- Right half of the clamp that ties gearbox to cooling body in a handheld welding extruder. In mm: x forward from its rear face, y right and z up from the screw axis.
- Gearbox neck: Ø62 to x 45, with a Ø56 groove ending at x 8. A Ø6 pin stands 7 out at x 17, z 0.
- Cooling body: face at x 64, spigot Ø36, M6 studs on Ø60 at ±45°.
- Left half: M6 bolts at x 34, z -40 and x 11, z 48.
- Carriages, M8: on y 52 at x 49, z 11 and x 47, z -41; shared with the stand, on z -68 at x 10 and 28, y 28.
- Blower bracket, M4: z 42, x 52, y 14. Shell, M4: y 42, x 47, z 30.
- Keep free: grease nipple under the neck, x 17; heater leads at y 5, z 30.5.
- Both halves share 3.8 kN pulling neck and cooling body apart, and 33 Nm.
- 1,000 yearly.

Seats, mounts and two passages in one solid piece would mean milling most of a block into chips, 1,000 times a year. So it is cast in A356 in a metal die that parts at the split face. Seats, threads and the split, front, top and bottom faces are then machined.

A rib 8 mm wide sits in the neck's groove and takes the thrust. Half of 3.8 kN on half the ring between Ø56.4 and Ø62 is 1,900 / 260 = 7 MPa. The pin's hole takes the torque: 33 / (2 x 0.0345) = 480 N for each half.

The split face stops 0.25 mm short of the centre, so the bolts squeeze the neck before the halves can meet. This half has their M6 threads.

The M8 threads are 16 mm deep, two diameters, because cast aluminium is softer than the screws. The stud threads are 13 mm deep.

Hollows at the split face leave a way to the grease nipple and one for the heater leads. Their walls have at least 2° of draft.

The model, in build123d:

```python
"""Clamp right.

Here x counts from the rear of the tool's handle, so the clamp's rear face is at x 336, and +y points left.
The half is built at +y and mirrored to -y at the end.
"""

from math import cos, radians, sin, tan
from build123d import *

LENGTH = 809
CAST_STOCK = 1.5  # on the machined faces of castings
CAST_FILLET = 2
PITCHES = {3: 0.5, 4: 0.7, 5: 0.8, 6: 1, 8: 1.25, 10: 1.5}
TAP_RUN_OUT = 2  # pitches of core hole under a thread
DRAFT = 2
HALF_WIDTH = 53
BELLY_Z = -68
FRAME_SCREWS = [(329, -17.5), (383, 30)]
FRAME_HALF_WIDTH, FRAME_THREAD = 42, 11  # where the shells bear on gear housing and clamp
NECK_X = 335
NECK_END_X = 381
NECK_D = 62
NECK_GROOVE_D = 56
NECK_GROOVE_WIDTH = 9
NECK_PIN_X = 353
NECK_PIN_D = 6
NECK_PIN_DEPTH = 7
CLAMP_X, CLAMP_TOP_Z, COOLER_X = 336, 42, 400
CLAMP_BOLTS = [(370, -40), (347, 48)]
CLAMP_BOLT_SEAT_Y, CLAMP_BOLT_THREAD, CLAMP_SPLIT, CLAMP_DRAFT, GROOVE_DRAFT, CHEEK_Y = 20, 23, 0.25, 1, 3, HALF_WIDTH - 1
MOUNT_THREAD, TIE_THREAD, BRACKET_THREAD, COOLER_SPIGOT = 16, 13, 10, 36
STAND_SCREWS = [(x, y) for x in (346, 364) for y in (-28, 28)]
SIDE_MOUNTS = [(385, 11), (383, -41)]
BRACKET_SCREWS = [(388, y) for y in (-14, 14)]
LEAD_WAY_Y = 5
LEAD_WAY_D = 8
LEAD_TUBE_WALL = 0.5
TIE_CIRCLE = 60
FORWARD, BACK, LEFT, RIGHT, UP, DOWN = (1, 0, 0), (-1, 0, 0), (0, 1, 0), (0, -1, 0), (0, 0, 1), (0, 0, -1)


def station(x, y=0, z=0):
    """The plane across the tool at x, looking forward."""
    return Plane((x, y, z), x_dir=LEFT, z_dir=FORWARD)


def side_plane(y):
    """The plane at y on which side outlines (x, z) are drawn."""
    return Plane.XZ.offset(-y)


def polar(diameter, count, start=0):
    return [(diameter / 2 * cos(radians(start + 360 * k / count)), diameter / 2 * sin(radians(start + 360 * k / count))) for k in range(count)]


def outline(points, plane=Plane.XY, radius=0):
    with BuildSketch(plane) as sketch:
        turn = sum(a[0] * b[1] - a[1] * b[0] for a, b in zip(points, [*points[1:], points[0]]))
        Polygon(*(points if turn > 0 else points[::-1]), align=None)
        if radius:
            fillet(sketch.vertices(), radius)
    return sketch.sketch


def shrunk(points, by):
    """A clockwise outline with its edges moved inward: by one distance, or by one for each edge."""
    by = by if isinstance(by, list) else [by] * len(points)
    normals = [Vector(b[1] - a[1], a[0] - b[0]).normalized() for a, b in zip(points, [*points[1:], points[0]])]
    corners = []
    for k, (x, z) in enumerate(points):
        m, n = normals[k - 1], normals[k]
        cross = m.X * n.Y - m.Y * n.X
        corners.append((x + (by[k - 1] * n.Y - by[k] * m.Y) / cross, z + (by[k] * m.X - by[k - 1] * n.X) / cross))
    return corners


def upward(points, z0, z1, mode=Mode.ADD, radius=0):
    """Extrudes an outline from z0 to z1."""
    return extrude(outline(points, Plane.XY.offset(z0), radius), z1 - z0, dir=UP, mode=mode)


def turned(profile, mode=Mode.ADD):
    """Revolves a profile of (diameter, z) about z; it is closed along the axis, and a third number rounds a corner."""
    with BuildSketch(Plane.XZ) as section:
        add(outline([(0, profile[0][1]), *((d / 2, z) for d, z, *_ in profile if d), (0, profile[-1][1])]))
        for d, z, radius in (corner for corner in profile if len(corner) == 3):
            fillet(section.vertices().sort_by_distance((d / 2, z))[0], radius)
    return revolve(section.sketch, Axis.Z, mode=mode)


def boss(d, at, way, length, end_d=None, mode=Mode.ADD):
    plane = Plane(at, z_dir=way)
    add(Solid.make_cone(d / 2, end_d / 2, length, plane) if end_d else Solid.make_cylinder(d / 2, length, plane), mode=mode)


def drill(d, at, way, depth, end_d=None):
    boss(d, at, way, depth, end_d, Mode.SUBTRACT)


def drilled(d, mouths, way, depth, tapped=False):
    """Blind holes with the drill's point; under a thread the core hole runs on."""
    core, end = (round(d - PITCHES[d], 1), depth + TAP_RUN_OUT * PITCHES[d]) if tapped else (d, depth)
    with BuildPart(mode=Mode.PRIVATE) as hole:
        turned([(d, 0), (d, depth), *([(core, depth), (core, end)] if tapped else []), (0, end + core / 2 * tan(radians(20)))])
    add([Plane(mouth, z_dir=way).location * hole.part for mouth in mouths], mode=Mode.SUBTRACT)


def lean(height, draft=DRAFT):
    """How far a drafted wall leans over its height."""
    return height * tan(radians(draft))


def block(xs, ys, zs, mode=Mode.ADD, on=Plane.XY):
    corner, size = zip(*((min(span), abs(span[1] - span[0])) for span in (xs, ys, zs)))
    add(on.location * Solid.make_box(*size, Plane(corner)), mode=mode)


def footed(shape, plane, radius=CAST_FILLET):
    """The shape on a wide slab that ends at the plane, with a fillet round its foot."""
    with BuildPart() as part:
        add(shape)
        block((-LENGTH, LENGTH), (-LENGTH, LENGTH), (-LENGTH, 0), on=plane)
        fillet([edge for face in part.faces() for wire in face.inner_wires() for edge in wire.edges()], radius)
    return part.part


def facet(corners, inset):
    a, b, c = map(Vector, corners)
    normal = (b - a).cross(c - a).normalized()
    normal = normal if normal.Y > 0 else -normal
    return Plane(a - normal * inset, z_dir=normal)


CLAMP_PARTING = CLAMP_SPLIT - CAST_STOCK
CLAMP_BORES = [(NECK_GROOVE_D + 0.4, CLAMP_X, NECK_X + NECK_GROOVE_WIDTH), (NECK_D, NECK_X + NECK_GROOVE_WIDTH, NECK_END_X + 0.5), (COOLER_SPIGOT, NECK_END_X, COOLER_X)]
TIE_SCREWS = polar(TIE_CIRCLE, 4, 45)


def drafted(points, y0, y1, draft, mode=Mode.ADD, radius=0):
    """A clockwise side outline that narrows from y0 to y1."""
    return loft([outline(shrunk(points, lean(abs(y - y0), draft)), side_plane(y), radius) for y in (y0, y1)], ruled=True, mode=mode)


def clamp_hollows():
    """The rough bore, a pocket round the grease nipple with the way to it, and a way for the heaters' leads."""
    (rib, _, rib_end), (neck, _, neck_end), (spigot, _, _) = ((d - 2 * CAST_STOCK, x0, x1) for d, x0, x1 in CLAMP_BORES)
    with BuildPart(mode=Mode.PRIVATE) as bore:
        turned([(rib, CLAMP_X - 3), (rib, rib_end + 1), (neck, rib_end + 4, 3), (neck, neck_end - 3, 3), (spigot, neck_end - 1.5), (spigot, COOLER_X + 5)])
    with BuildPart() as part:
        add(station(0, CLAMP_PARTING).location * bore.part)
        drafted([(342, -62), (342, -37), (362, -37), (373, -62)], CLAMP_PARTING, 20, DRAFT, radius=5)
        fillet(part.faces().filter_by(Plane.XZ).sort_by(Axis.Y)[-1].edges(), 3)
        way = [(NECK_PIN_X + x, y) for x, y in ((-8.5, CLAMP_PARTING), (-8, 4), (-3.5, 8.5), (3.5, 8.5), (8, 4), (8.5, CLAMP_PARTING))]
        upward(way, BELLY_Z - 5, -20)
        drafted([(368, 26), (368, 47), (378, 47), (386, 38), (COOLER_X + 5, 38), (COOLER_X + 5, 26)], CLAMP_PARTING, LEAD_WAY_Y + LEAD_WAY_D / 2 - LEAD_TUBE_WALL, GROOVE_DRAFT, radius=2)
        ends = [(CLAMP_X - 3, BELLY_Z - 5), (CLAMP_X - 3, 60), (COOLER_X + 4.5, 60), (COOLER_X + 4.5, BELLY_Z - 5)]  # where the dies shut on each other
        drafted(ends, CLAMP_PARTING, CHEEK_Y, GROOVE_DRAFT, Mode.INTERSECT)
    return part.part


def clamp_casting():
    """The left half, which parts at its split face; the right one is its mirror image."""
    front, top, sole = COOLER_X + 2, CLAMP_TOP_Z + 2, BELLY_Z - 2
    skirt = [(front, -40), (373, sole), (CLAMP_X, sole), (CLAMP_X + 1.5, -51)]
    with BuildPart() as part:
        cheek = drafted([(356, 21.7), (front + 5, 21.7), (front + 5, -90), (327.6, -90)], CLAMP_PARTING, CHEEK_Y, CLAMP_DRAFT, Mode.PRIVATE)
        add(footed(cheek, Plane.ZX.offset(FRAME_HALF_WIDTH)))
        drafted([(CLAMP_X, 33), (374, 33), (374, top), (front, top), *skirt], CLAMP_PARTING, CHEEK_Y, CLAMP_DRAFT, Mode.INTERSECT)
        fillet(part.edges().sort_by_distance((374, 20, 33))[0], CAST_FILLET)
        with BuildPart():  # the upper bolt's lug
            drafted([(CLAMP_X + 2, 28), (CLAMP_X + 2, 55.5), (355, 55.5), (366, 37), (380, 37), (380, 28)], CLAMP_PARTING, CLAMP_BOLT_SEAT_Y + 5, DRAFT, radius=2)
            shelf = [(y, z - lean(y - CLAMP_PARTING, CLAMP_DRAFT)) for y, z in ((CLAMP_BOLT_SEAT_Y + 1, 32.9), (HALF_WIDTH, 32.9), (HALF_WIDTH, 70), (CLAMP_BOLT_SEAT_Y + 1, 70))]
            extrude(outline(shelf, station(CLAMP_X), CAST_FILLET), 50, dir=FORWARD, mode=Mode.SUBTRACT)
        for corners in (((338, CHEEK_Y, -51), (392, CHEEK_Y, -51), (336, 45.5, BELLY_Z)), ((391, CHEEK_Y, 0), (391, CHEEK_Y, -20), (COOLER_X, FRAME_HALF_WIDTH, 0))):
            split(bisect_by=facet(corners, 0), keep=Keep.BOTTOM)
        for z, end in ((-7, 385), (-21.5, 383), (-36, 378)):
            drafted([(335, z + 2), (end, z + 0.7), (end, z - 1.3), (335, z - 2)], CHEEK_Y, CHEEK_Y - 2, GROOVE_DRAFT, Mode.SUBTRACT)
        drafted([(355, -57.5), (360.5, -48.5), (387, -48.5), (366, -59)], CHEEK_Y, CHEEK_Y - 2.5, 47, Mode.SUBTRACT)
        add(clamp_hollows(), mode=Mode.SUBTRACT)
    return part.part


left = False

with BuildPart() as part:
    add(clamp_casting())
    block((CLAMP_X - 1, COOLER_X), (CLAMP_SPLIT, HALF_WIDTH), (BELLY_Z, 60), Mode.INTERSECT)
    block((370, COOLER_X), (0, HALF_WIDTH), (CLAMP_TOP_Z, 60), Mode.SUBTRACT)
    for d, x0, x1 in CLAMP_BORES:
        drill(d, (x0, 0, 0), FORWARD, x1 - x0)
    drilled(NECK_PIN_D + 0.1, [(NECK_PIN_X, 0, 0)], LEFT, NECK_D / 2 + NECK_PIN_DEPTH + 0.5)
    drilled(6, [(COOLER_X, y, z) for y, z in TIE_SCREWS if y > 0], BACK, TIE_THREAD, tapped=True)
    # Four M8 a side for machine mounting; the stand takes the two underneath
    drilled(8, [(x, y, BELLY_Z) for x, y in STAND_SCREWS if y > 0], UP, MOUNT_THREAD, tapped=True)
    drilled(8, [(x, CHEEK_Y, z) for x, z in SIDE_MOUNTS], RIGHT, MOUNT_THREAD, tapped=True)
    drilled(4, [(*BRACKET_SCREWS[1], CLAMP_TOP_Z)], DOWN, BRACKET_THREAD, tapped=True)
    drilled(4, [(FRAME_SCREWS[1][0], FRAME_HALF_WIDTH, FRAME_SCREWS[1][1])], RIGHT, FRAME_THREAD, tapped=True)
    if left:
        for x, z in CLAMP_BOLTS:
            drill(6.6, (x, 0, z), LEFT, HALF_WIDTH)
            drill(11, (x, CLAMP_BOLT_SEAT_Y, z), LEFT, HALF_WIDTH)
    else:
        drilled(6, [(x, CLAMP_SPLIT, z) for x, z in CLAMP_BOLTS], LEFT, CLAMP_BOLT_THREAD, tapped=True)
        mirror(about=Plane.XZ, mode=Mode.REPLACE)

result = part.part
```
